Renters and depot staff reach the wiring of a foam airplane through an opening in its back, and this cover closes it by hand, without tools, at up to 25 m/s and in wet grass; it must not close back to front, and 3,000 are needed a year. With X aft from the nose and Z up from the belly, its recess runs from X 322 to 572, 66 mm wide with 16 mm corners, on a seat that falls from Z 128 to 103.5, and the cover continues the fuselage's crown, from Z 137 in front to about 118 behind. The opening below is 56 mm wide, starts 15 mm behind the recess's front and ends 22 mm before its back; 6 x 3 mm magnets lie in the seat on the centreline, tops at Z 127.3 and 104.2, 7.5 mm from each end with opposite poles up, and a 2 mm plywood pull, 30 mm long, stands on the centreline from X 491 with its foot at Z 115.

Suction at 25 m/s is about 383 Pa x 0.25 m x 0.065 m = 6 N. Two pairs of 6 x 3 mm magnets hold about 16 N and still let go by hand, so the cover needs no catch.

It is moulded in foam and parted on its seat. The inside is cored to a 3.5 mm roof and rim, with foam left standing only round the magnet pockets, over the key, round the pull's slit and over two carbon strips.

A plain 3.5 mm shell would be too weak between its magnets, 235 mm apart. The 6 N of suction bends it with 6 x 235 / 8 = 176 N mm; at mid-length its second moment of area is about 2,600 mm⁴ and its lower edge lies 9 mm from the neutral axis, which gives 0.6 N/mm², where moulded foam of 30 kg/m³ bears about 0.2 in compression. At a modulus of 10 N/mm² it would bow up 5 x 6 x 235³ / (384 x 10 x 2,600) = 39 mm and open in flight. So two carbon strips, 5 x 2 x 230 mm, are glued flat under the roof 15 mm to either side of the centreline, from X 332 to 562; at 120,000 N/mm² they alone hold the bow to about 1.3 mm, and the foam, which bends with them, bears only about 0.6 x 1.3 / 39 = 0.02 N/mm². The roof is not straight: it dips near X 520, and a straight strip that touches it there stands up to about 4 mm off it elsewhere. So the core leaves a foam rib over each strip, 6 mm wide, up to about 4.5 mm deep and with a straight underside that falls 5° aft, to which the strip is glued over its whole length. The strips clear the front ledge by 2 mm.

A key, 10 mm wide and 5 mm deep, hangs 15.6 mm behind the recess's front and drops just behind the front ledge. Turned end for end, it lands on the 22 mm rear ledge and the cover stands up visibly; the magnets then repel as well.

The plan is 0.3 mm smaller than the recess all round, and the sides taper 1.5° upward, so it lifts out without rubbing.

CAD program (CadQuery, mm):

```python
"""Rear hatch."""

import math
import cadquery as cq

DRAFT = 1.5  # on foam
PLY = 2
TAPE = 0.2
WALL = 3.5
HULL = [(0, 4, 69, 75, 2.6, 2.6), (0.4, 17, 58, 84, 2.8, 3), (1.5, 29, 47, 91, 3, 3.4), (4, 40, 36, 97, 3.3, 3.8), (9, 49, 27, 102, 3.6, 4.1),
        (17, 55, 20, 105, 3.8, 4.2), (31, 59, 13, 109, 4, 3.9), (58, 61, 6, 119, 4, 3.4), (96, 62, 1, 125, 4.2, 3.5), (160, 62, 0, 132, 4.4, 3.4),
        (215, 62, 0, 137, 4.4, 3), (258, 62, 0, 141, 4.4, 2.8), (290, 62, 0, 137, 4.4, 2.9), (320, 62, 0, 137, 4.4, 2.9), (400, 61, 1, 133, 4.3, 2.6),
        (470, 58, 4, 127, 4.1, 2.5), (525, 55, 7, 121, 4, 2.4), (560, 52, 9, 121, 3.8, 2.7), (590, 49, 11, 111, 3.6, 2.8), (640, 43, 16, 104, 3.4, 2.8),
        (700, 35, 24, 91, 3.2, 2.7), (750, 27, 32, 74, 3, 2.5), (788, 19, 38, 63, 2.8, 2.4), (806, 12, 43, 60, 2.4, 2.4), (812, 3, 49, 54, 2.2, 2.2)]
REAR_HATCH = (322, 572, 33, 128, 103.5, 28)
HATCH_GAP, HATCH_CORNER, MAGNET_D, MAGNET_H = 0.3, 16, 6, 3
FRONT_LEDGE = 15
HATCH_KEY = (5, 10, 5)
PULL_LENGTH = 30
PULLS = [(210, 131), (491, 115)]
TAIL_SOLID = 708
# Two carbon strips, 5 x 2 x 230, glued flat under foam ribs: middle of the starboard one's upper face, its fall aft in degrees, the ribs' width
ROOF_STRIP, ROOF_STRIP_SLOPE, ROOF_RIB = (447, 15, 121.3), 5, 6
Y, Z = cq.Vector(0, 1, 0), cq.Vector(0, 0, 1)
SIDES = (1, -1)  # starboard, port


def tan(angle):
    return math.tan(math.radians(angle))


def rect(u0, u1, v0, v1):
    return [(u0, v0), (u1, v0), (u1, v1), (u0, v1)]


def arch(centre, along, out, half, high, powers, lean):
    """Half of a full ellipse, from centre - along * half over out * high to centre + along * half; both ends lean in for draft."""
    lean, fine = min(lean * high, 0.5 * half), []
    for k in range(401):
        t, power = k * math.pi / 400, 2 / powers[k > 200]
        rise = math.sin(t) ** power if 0 < k < 400 else 0
        fine.append(centre - along * ((half - lean * rise) * math.copysign(abs(math.cos(t)) ** power, math.cos(t))) + out * (high * rise))
    run = [0]
    for a, b in zip(fine, fine[1:]):
        run.append(run[-1] + (b - a).Length)
    points = [fine[0]]
    for k in range(1, 14):
        s = run[-1] * k / 14
        i = sum(r <= s for r in run) - 1
        points.append(fine[i] + (fine[i + 1] - fine[i]) * ((s - run[i]) / (run[i + 1] - run[i])))
    points.append(fine[-1])
    ways = [(along * lean + out * (way * high)).normalized() * (run[-1] / 14) for way in SIDES]
    return cq.Edge.makeSpline(points, tangents=ways, parameters=list(range(15)), scale=False)


def graded(rows, count):
    """Rows on curves that pass through the given ones without overshoot, closer together towards both ends."""
    steps = [math.hypot(b[0] - a[0], max(abs(v - u) for u, v in zip(a[1:4], b[1:4]))) for a, b in zip(rows, rows[1:])]
    rates = [[(v - u) / h for u, v in zip(a, b)] for a, b, h in zip(rows, rows[1:], steps)]
    slopes = [rates[0], *([2 * p * q / (p + q) if p * q > 0 else 0 for p, q in zip(a, b)] for a, b in zip(rates, rates[1:])), rates[-1]]
    out = []
    for i in range(count):
        f = i / (count - 1)
        s, k = sum(steps) * (0.25 * f + 0.75 * (1 - math.cos(math.pi * f)) / 2), 0
        while k < len(steps) - 1 and s > steps[k]:
            s, k = s - steps[k], k + 1
        t, h = s / steps[k], steps[k]
        out.append([(1 + 2 * t) * (1 - t) ** 2 * a + t * (1 - t) ** 2 * h * p + t * t * (3 - 2 * t) * b + t * t * (t - 1) * h * q
                    for a, b, p, q in zip(rows[k], rows[k + 1], slopes[k], slopes[k + 1])])
    return out


def inset(rows, wall, start, end):
    """Rows of a skin (x, half width, bottom, top, fullness ...) moved inward by a wall, between two stations."""
    for before, (x, half, z0, z1, *fullness), after in zip(rows, rows[1:], rows[2:]):
        side, below, over = (wall * math.hypot(1, (after[k] - before[k]) / (after[0] - before[0])) for k in (1, 2, 3))
        size = half / 2 + (z1 - z0) / 4
        fuller = lambda n, t: 1 / (0.5 - math.log2((size * 2 ** (0.5 - 1 / n) - 1.04 * t) / (size - t)))
        if start < x < end:
            yield x, half - side, z0 + below, z1 - over, *(fuller(n, (side + t) / 2) for n, t in zip(fullness, (below, over)))


def hull(wall=0):
    """The fuselage's skin; with a wall, its lining."""
    rows = graded(HULL, 44)
    wires = []
    for x, half, z0, z1, below, above in inset(rows, wall, 3, TAIL_SOLID + 35) if wall else rows:
        centre, steep = cq.Vector(x, 0, (z0 + TAPE + z1) / 2), 1 + 2 * math.exp(-x / 8)
        arches = [arch(centre, Z, Y * side, (z1 - z0 - TAPE) / 2, half, (below, above), tan(DRAFT) * steep) for side in SIDES]
        wires.append(cq.Wire.assembleEdges(arches))
    return cq.Workplane(obj=cq.Solid.makeLoft(wires))


def seat_z(hatch, x):
    return hatch[3] + (hatch[4] - hatch[3]) * (x - hatch[0]) / (hatch[1] - hatch[0])


def magnet_spots(hatch):
    return [(x, 0, seat_z(hatch, x)) for x in (hatch[0] + FRONT_LEDGE / 2, hatch[1] - FRONT_LEDGE / 2)]


def hatch_plug(hatch, rim=0):
    """The hatch's plan, standing on its seat and drafted upward; with a rim, the plan of its hollow."""
    front, back, half = hatch[:3]
    wires = []
    for up in (-rim, 24):
        gap = HATCH_GAP + rim + up * tan(DRAFT)
        corners = [cq.Vector(x, y, seat_z(hatch, x) + up) for x, y in rect(front + gap, back - gap, gap - half, half - gap)]
        wires.append(cq.Wire.makePolygon(corners, close=True))
    plug = cq.Workplane(obj=cq.Solid.makeLoft(wires, True))
    return plug.edges().sort(lambda e: e.Length())[:4].fillet(HATCH_CORNER - rim)


def boss(x0, x1, y0, y1, bottom, high=32):
    """Foam that hangs from a shell's roof down to this plan."""
    spread = 2 * high * tan(DRAFT)
    return (
        cq.Workplane("XY", origin=((x0 + x1) / 2, (y0 + y1) / 2, bottom))
        .rect(x1 - x0, y1 - y0)
        .workplane(offset=high)
        .rect(x1 - x0 + spread, y1 - y0 + spread)
        .loft(ruled=True)
    )


def hatch_body(hatch, pull, *backings):
    magnet, slit, key = MAGNET_D / 2 + WALL, PLY / 2 + WALL, hatch[0] + FRONT_LEDGE + 2 * HATCH_GAP
    long, wide, deep = HATCH_KEY

    hollow = hull(WALL).intersect(hatch_plug(hatch, WALL))
    for foam in (*backings, boss(pull[0] - WALL, pull[0] + PULL_LENGTH + WALL, -slit, slit, pull[1] - WALL),
                 *(boss(x - magnet, max(x + magnet, key + long + 1), -magnet, magnet, z - 6) for x, _, z in magnet_spots(hatch))):
        hollow = hollow.cut(foam)

    lid = (
        hull()
        .intersect(hatch_plug(hatch))
        .cut(hollow)
        .union(boss(key, key + long, -wide / 2, wide / 2, seat_z(hatch, key) - deep, deep + 2))
    )
    for x, y, z in magnet_spots(hatch):
        lid = lid.cut(cq.Workplane("XY", origin=(x, y, z - MAGNET_H)).circle(MAGNET_D / 2 + 0.02).extrude(2 * MAGNET_H))
    return lid.cut(boss(pull[0], pull[0] + PULL_LENGTH, -PLY / 2, PLY / 2, pull[1], 14))


def roof_ribs():
    """Foam with a straight underside over each carbon strip; it runs into the rim at both ends, so that the core draws."""
    x, y, z = ROOF_STRIP
    return [
        boss(-130, 130, side * y - ROOF_RIB / 2, side * y + ROOF_RIB / 2, 0)
        .rotate((0, 0, 0), (0, 1, 0), ROOF_STRIP_SLOPE)
        .translate((x, 0, z))
        for side in SIDES
    ]


result = hatch_body(REAR_HATCH, PULLS[1], *roof_ribs())
```
